A driverless pallet truck lifts its forks on levers hinged to an upright bulkhead. This part stands behind the bulkhead and carries one side of a lever's pivot, an upper link and the battery tray. Distances are behind the bulkhead's rear face, heights above the floor.
- Lever pin, 22 mm: 28.5 behind, 148.4 high. Load 4 kN upward.
- Upper link's shoulder screw, M12: 28.5 behind, 598.4 high. Load 2.2 kN.
- Two M12 × 1 proximity switches: 64.3 behind, 560.4 and 636.4 high.
- Tray underside at 720.2 high, held from above by M6 screws 20.5 and 65.5 behind.
- The base plate's top is at 42.7.
- A 38 mm cross tube passes 60 mm from the lever pin's axis and swings 30° above and below level.
- The rising fork frame comes to 110 behind; keep 25 mm from it.
- Indoor use. 400 a year.

One plate carries the pivots, switches and tray screws, and one laser program places the pivots and switches. It is 12.7 mm S355, welded to the bulkhead. At the lever pin the bearing stress is 4,000 / (22 × 12.7) = 14 MPa.

Below 495 mm the plate reaches only 50.5 mm back. That leaves 22 mm from the pin's axis to the edge, and 11 mm to the cross tube at the ends of its swing. Above 537 mm it widens to 81.5 mm, to hold the switches and the rear tray screw, and still keeps 29 mm from the fork frame.

The pin hole is pilot drilled, then reamed to 22 mm after welding, in line with the lug on the lever's other side, because welding would pull a finished hole out of line. Lead-ins of 0.5 mm help the pin in. The M6 holes are tapped into the top edge, so the tray needs no flange.

The model, in FreeCAD:

```python
"""Frame rib. x runs through the plate, y backward with the bulkhead's rear face at y = 324.53, z up from the floor."""

import math
import FreeCAD as App
import Part
from FreeCAD import Vector


def sin(angle): return math.sin(math.radians(angle))


def cos(angle): return math.cos(math.radians(angle))


PLATE = 4.76
WALL = 9.53
THICK = 12.7
LEAD_IN = 0.5  # chamfer at both mouths of a reamed or bored hole
SIDES = (-1, 1)
BASE_UNDER = 30
BASE_TOP = BASE_UNDER + THICK
BULKHEAD_Y = 315
BULKHEAD_BACK = BULKHEAD_Y + WALL
TRAY_Z = 725
TRAY_SCREW_Y = (345, 390)
LEVER_L = 120
LEVER_SWING = 30
CRANK_L = 34.5
CRANK_LEAN = 43
ARM_L, LUG_L, LUG_LEAN, ARM_Z = 132, 34, 19, 31
ROLLER_D = 80
TANDEM_AT = (1345, ROLLER_D / 2)
ARM_AT = (TANDEM_AT[0] - math.sqrt(ARM_L ** 2 - (TANDEM_AT[1] - ARM_Z) ** 2), ARM_Z)
LUG_AT = (ARM_AT[0] - LUG_L * sin(LUG_LEAN), ARM_Z + LUG_L * cos(LUG_LEAN))
LEVER_AT = (353, LUG_AT[1] + CRANK_L * cos(CRANK_LEAN) + LEVER_L * sin(LEVER_SWING))
HEEL_PIN_AT = (LEVER_AT[0] + LEVER_L * cos(LEVER_SWING), LEVER_AT[1] - LEVER_L * sin(LEVER_SWING))
UPPER_RISE = 450
UPPER_AT = [(y, z + UPPER_RISE) for y, z in (LEVER_AT, HEEL_PIN_AT)]
SWITCH_ALONG, SWITCH_ACROSS = 50, 15  # the upper link's edge covers a switch in the last 6 of the lift, each way
LIFT_SWITCHES = [(UPPER_AT[0][0] + SWITCH_ALONG * cos(LEVER_SWING) - SWITCH_ACROSS * sin(LEVER_SWING),
                  UPPER_AT[0][1] + s * (SWITCH_ALONG * sin(LEVER_SWING) + SWITCH_ACROSS * cos(LEVER_SWING))) for s in SIDES]
MAIN_PIN_D = 22


def rounded(points):
    """A polygon whose corners are (y, z) or (y, z, radius)."""
    corners, arcs = [Vector(0, p[0], p[1]) for p in points], []
    for k, point in enumerate(points):
        at, radius = corners[k], point[2] if len(point) > 2 else 0
        if not radius:
            arcs.append((at, None, at))
            continue
        back = (corners[k - 1] - at).normalize()
        on = (corners[(k + 1) % len(points)] - at).normalize()
        half = back.getAngle(on) / 2
        reach = radius / math.tan(half)
        middle = at + (back + on).normalize() * (radius * (1 / math.sin(half) - 1))
        arcs.append((at + back * reach, middle, at + on * reach))
    return joined(arcs)


def joined(arcs):
    edges = []
    for (start, middle, end), following in zip(arcs, [*arcs[1:], arcs[0]]):
        if middle is not None:
            edges.append(Part.Arc(start, middle, end).toShape())
        if (following[0] - end).Length > 1e-5:
            edges.append(Part.LineSegment(end, following[0]).toShape())
    return Part.Face(Part.Wire(edges))


def bore(diameter, span, at):
    """Reamed or bored hole across x, with a lead-in at each mouth."""
    radius, (low, high) = diameter / 2, span
    section = Part.Face(Part.makePolygon([Vector(x, y, 0) for x, y in (
        (low, 0), (high, 0), (high, radius + LEAD_IN), (high - LEAD_IN, radius),
        (low + LEAD_IN, radius), (low, radius + LEAD_IN), (low, 0))]))
    tool = section.revolve(Vector(0, 0, 0), Vector(1, 0, 0), 360)
    return tool.translated(Vector(0, *at))


edge, top = LEVER_AT[0] + 22, TRAY_Z - PLATE
profile = rounded([(BULKHEAD_BACK, BASE_TOP), (edge, BASE_TOP), (edge, 495, 30), (406, 537, 20), (406, top, 4), (BULKHEAD_BACK, top)])
plate = profile.extrude(Vector(THICK, 0, 0))

cuts = [bore(MAIN_PIN_D, (0, THICK), LEVER_AT)]
cuts += [Part.makeCylinder(12 / 2, THICK + 2, Vector(-1, y, z), Vector(1, 0, 0)) for y, z in [UPPER_AT[0], *LIFT_SWITCHES]]
cuts += [Part.makeCylinder(6 / 2, 12, Vector(THICK / 2, y, top - 12)) for y in TRAY_SCREW_Y]
plate = plate.cut(cuts)

result = plate
Part.show(result)
```
